Above the medium-voltage switchboard of a substation, one ceiling panel closes the room toward the hollow roof. If an arc burns in the board, its gas must escape upward through this panel. Positions are from the panel's middle: x toward the operator, y along the trusses.

- The panel lies between two roof trusses, whose flanges leave 940 mm free in x.
- It rests on the eaves' inner edges, which are 2,120 mm apart in y. It is laid in from below, and each eave has a 6 mm hole to hold it by, at x 255, y -1,076 and at x -255, y 1,076 mm.
- The board's lid, 131 mm below, has four relief flaps of 100 x 600 mm. They begin at x -360 and x -210 mm and are centred on y ±450 mm.
- A sheet baffle, 128 mm high, stands on the lid round these flaps. Its front is at x -85 mm and its sides are at y ±780 mm; it is open toward the rear.
- The gas must be turned away from the operator.
- An insulation board, 420 x 1,900 x 40 mm, lies on the operator's half.
- It bears only itself and this board; the trusses take the snow.
- 200 a year, in air that may be damp.

The panel spans more than 2 m but carries little, so thin sheet with folds is enough. I use 1 mm galvanised steel, laser-cut and folded, which needs no paint.

It is 938 mm wide, with 1 mm of play at each truss, and 2,190 mm long, so that it laps each eave by 35 mm. Both long edges turn up 40 mm, and a V-shaped rib of the same height runs down the middle. They carry the span, even where slits cut the flat sheet between them. One flat takes the insulation, the other the flaps.

The four flaps lie straight over those in the lid. Each is slit all round, 2 mm wide, but for two hinges in its front edge, each 20 mm wide. Together they bend at about 3 N m, which the gas reaches at about 1 kPa on the flap's 0.06 m². The flap then opens toward the rear, away from the operator. Its own weight loads the hinges to less than a tenth of that. Slits and hinges come from the same laser cut as the outline, so the relief needs no extra parts.

Four 4.4 mm pilot holes, two at each end, take tapping screws through the eaves. Each eave has a hole for one of its two screws. I ask the eaves' designer for a second 6 mm hole in each, at x -255, y -1,076 and at x 255, y 1,076 mm.

The flaps must open before the panel lifts. Each screw pulls out of the 1 mm sheet at about 0.7 kN, and the panel weighs 0.2 kN. The gas presses on the 0.58 m² inside the baffle, whose middle is at x -270 mm, so with one screw at each end less than 2 kPa tilts the panel up about its front edge and lets gas out toward the operator. The four screws hold until nearly 3 kPa, well above the 1 kPa that opens the flaps. Flaps slit on three sides only, with a 3 mm tab to hold each shut, would open too late: a tab holds about 0.5 kN and bears half of its flap's load, so it tears only at some 16 kPa.

The model, in CadQuery:

```python
"""MV ceiling. Its flaps lie over those of the MV board, and let an arc's gas into the roof."""

import math
import cadquery as cq


def span(size, middle=0):
    return middle - size / 2, middle + size / 2


def row(count, pitch, middle=0):
    return [middle + (k - (count - 1) / 2) * pitch for k in range(count)]


def grid(us, vs):
    return [(u, v) for u in us for v in vs]


SIDES = (-1, 1)
TAPPING_PILOT = 4.4
DEPTH = 2400
TRUSS_PITCH = 980
TRUSS_FLANGE = 40
CEILING_T = 1
CEILING_IN = 105
CEILING_H = 40
CEILING_R = 4
CEILING_XS, CEILING_W, CEILING_L = row(4, TRUSS_PITCH), TRUSS_PITCH - TRUSS_FLANGE - 2, DEPTH - 2 * CEILING_IN
FIELD_XS = span(510)
CEILING_SCREW_IN = 124
MV_WIDTH, MV_DEPTH = 900, 900
SHEET_T = 2
MV_BACK = 1010
RELIEF_FLAP, RELIEF_XS, RELIEF_SLIT, RELIEF_HINGE = (100, 600), (-350, -200), 2, 20  # from the lid's middle


def round_bends(body, points, radius):
    """Fillets the lengthwise edges that pass through the (x, z) points."""
    edges = [body.edges(cq.selectors.NearestToPointSelector((x, 0, z))).val() for x, z in points]
    return body.newObject(edges).fillet(radius)


def ceiling_panel(t):
    """It spans from eave to eave on two flanges and a rib."""
    (a, b), h = span(CEILING_W), CEILING_H
    slope = math.atan2(h - t, h)  # of the rib's sides
    foot = h + t * math.tan(slope / 2)
    ridge = h - t + t / math.cos(slope)

    under = [(a, h), (a, 0), (-h, 0), (0, h - t), (h, 0), (b, 0), (b, h)]
    over = [(b - t, h), (b - t, t), (foot, t), (0, ridge), (-foot, t), (a + t, t), (a + t, h)]
    panel = cq.Workplane("XZ").polyline(under + over).close().extrude(CEILING_L / 2, both=True)

    # the insides of the bends, then their outsides
    panel = round_bends(panel, [(a + t, t), (-foot, t), (0, h - t), (foot, t), (b - t, t)], CEILING_R)
    panel = round_bends(panel, [(a, 0), (-h, 0), (0, ridge), (h, 0), (b, 0)], CEILING_R + t)

    screws = grid(FIELD_XS, span(DEPTH - 2 * CEILING_SCREW_IN))
    return panel.cut(cq.Workplane("XY").pushPoints(screws).circle(TAPPING_PILOT / 2).extrude(SHEET_T))


def relief_flaps(panel, middle):
    """Each flap hangs on two hinges in its front edge. An arc's gas bends them before it can lift the panel, and the flap opens away from the operator."""
    deep, wide = RELIEF_FLAP
    outer = wide / 4 - RELIEF_HINGE / 2  # the front slit from each hinge to the flap's end; between the hinges it is twice as long
    rears, inners, outers, ends = [], [], [], []
    for x, y in grid([middle + at for at in RELIEF_XS], span(MV_WIDTH)):
        front = x + deep - RELIEF_SLIT / 2
        rears.append((x + RELIEF_SLIT / 2, y))
        inners.append((front, y))
        for side in SIDES:
            outers.append((front, y + side * (wide - outer) / 2))
            ends.append((x + deep / 2, y + side * (wide - RELIEF_SLIT) / 2))
    return (
        panel
        .cut(cq.Workplane("XY").pushPoints(rears).rect(RELIEF_SLIT, wide).extrude(SHEET_T))
        .cut(cq.Workplane("XY").pushPoints(inners).rect(RELIEF_SLIT, 2 * outer).extrude(SHEET_T))
        .cut(cq.Workplane("XY").pushPoints(outers).rect(RELIEF_SLIT, outer).extrude(SHEET_T))
        .cut(cq.Workplane("XY").pushPoints(ends).rect(deep, RELIEF_SLIT).extrude(SHEET_T))
    )


result = relief_flaps(ceiling_panel(CEILING_T), MV_BACK + MV_DEPTH / 2 - CEILING_XS[3])
```
